This part bridges the two side walls of a floor-scrubbing robot. Two water tanks rest on it, and two lifting actuators hang from it.

Datum: the floor between the drive wheels, x aft, z up, in mm.

- Side walls: inner faces 550 apart, with M5 screws coming in at x -201, -71 and 49, z 430.
- Tanks: undersides at z 450, each 244 wide, centred 148 off the middle. A full one puts about 140 N on the shelf.
- Front actuator: its fork bolts up from below with two M6, at x -187, 14 either side of the middle.
- Rear actuator: its fork hangs on two 10 mm sleeves that slide through at x 56, at the same spacing; their springs stand on top.
- A guide between the tanks takes M5 screws at x -125 and -5.

Each actuator can pull 750 N. Two springs pull the front fork down with another 70 N. Keep within x -237 to 92, and above z 414. It gets damp. 120 a year.

The actuators pull near the middle of a 550 mm span, so depth matters more than thickness. I bend a tray from 2.66 mm mild steel with 34 mm flanges down on all four sides, and powder-coat it. Laser and press brake need no tooling at 120 a year.

The shelf runs from x -230 to 80. That brings each cross flange within 43 mm of an actuator, so the flanges carry most of the pull. Four windows of 105 × 170 mm take out 1.45 kg. Beside a window, a flange and a 32 mm strip of top remain. The rear one sees 0.92 × 750 / 2 × 212 = 73 Nm, or about 93 MPa. Tanks and front actuator bring it to about 120, well under the steel's 235.

The sheet between the windows works harder, as it has to bring the front fork's pull to the flanges. Taken as hinged on them, it sees 820 × 43 × 267 / 310 = 30 Nm, or 33 Nm with the rear actuator pulling too. Across the fork's two holes 118 mm of sheet is left, with a section modulus of 118 × 2.66² / 6 = 139 mm³. That makes about 237 MPa, just over the steel's 235, so as drawn the sheet is too thin here. It must become 3.04 mm, which brings this down to about 180 MPa.

Clinch nuts take the wall screws, the front fork and the tank guide, because nobody can hold a nut there once the robot is built. The rear fork gets plain 10.5 mm holes, so that its sleeves can slide.

The model, in CadQuery:

```python
"""Shelf. Its top at z = 0; the long flanges carry tanks and actuators across to the side walls."""

import cadquery as cq

SIDES = (-1, 1)  # left, right
SHEET = 2.66
BEND_R = {SHEET: 3}
CLEAR = {3: 3.4, 4: 4.5, 5: 5.5, 6: 6.6, 8: 9, 10: 10.5}
CLINCH = {4: (5.4, 7.9, 2), 5: (6.4, 8.7, 2), 6: (8.7, 11, 4)}  # self-clinching nuts: hole, body, height
WALL_X = -11
WALL_Y = 275
WALL_SHELF_SCREWS = (-190, -60, 60)
SHELF_Z, SHELF_X, SHELF_LEG, SHELF_SCREW_Z = 450, (-230, 80), 34, 430
BRUSH_X = -187
HANGER_SCREWS = 14
SLEEVE_D = 10
ARM_PULL = (56, 183)
TANK_Y = 148
TANK_GUIDE_X = -65
TANK_GUIDE_SCREWS = 60


def bent(plane, low, high):
    """Section of a sheet with both ends bent down; its outer faces are at low, high and 0."""
    r = BEND_R[SHEET] + SHEET
    return (
        plane.moveTo(low, -SHELF_LEG)
        .lineTo(low, -r)
        .tangentArcPoint((low + r, 0), relative=False)
        .lineTo(high - r, 0)
        .tangentArcPoint((high, -r), relative=False)
        .lineTo(high, -SHELF_LEG)
        .lineTo(high - SHEET, -SHELF_LEG)
        .lineTo(high - SHEET, -r)
        .tangentArcPoint((high - r, -SHEET), relative=False)
        .lineTo(low + r, -SHEET)
        .tangentArcPoint((low + SHEET, -r), relative=False)
        .lineTo(low + SHEET, -SHELF_LEG)
        .close()
    )


def pair(x, y, dx=0, dy=0):
    return [(x + side * dx, y + side * dy) for side in SIDES]


LIFT_X = (BRUSH_X, ARM_PULL[0])

(x0, x1), corner = SHELF_X, BEND_R[SHEET] + SHEET + 4
long_flanges = bent(cq.Workplane("YZ", origin=(x0 + corner, 0, 0)), -WALL_Y, WALL_Y).extrude(x1 - x0 - 2 * corner)
end_flanges = bent(cq.Workplane("XZ"), x0, x1).extrude(WALL_Y - corner, both=True)
windows = (
    cq.Workplane("XY", origin=(sum(SHELF_X) / 2, 0, 0))
    .rarray(140, 2 * TANK_Y, 2, 2)
    .rect(105, 170)
    .extrude(-SHEET)
    .edges("|Z")
    .fillet(25)
)

shelf = long_flanges.union(end_flanges).cut(windows)
shelf = (
    shelf.copyWorkplane(cq.Workplane("XY"))
    .pushPoints(pair(LIFT_X[0], 0, dy=HANGER_SCREWS))
    .hole(CLINCH[6][0])
    .pushPoints(pair(LIFT_X[1], 0, dy=HANGER_SCREWS))
    .hole(CLEAR[SLEEVE_D])
    .pushPoints(pair(TANK_GUIDE_X, 0, dx=TANK_GUIDE_SCREWS))
    .hole(CLINCH[5][0])
)
shelf = (
    shelf.copyWorkplane(cq.Workplane("XZ", origin=(0, -WALL_Y, 0)))
    .pushPoints([(WALL_X + x, SHELF_SCREW_Z - SHELF_Z) for x in WALL_SHELF_SCREWS])
    .hole(CLINCH[5][0])
)

result = shelf
```
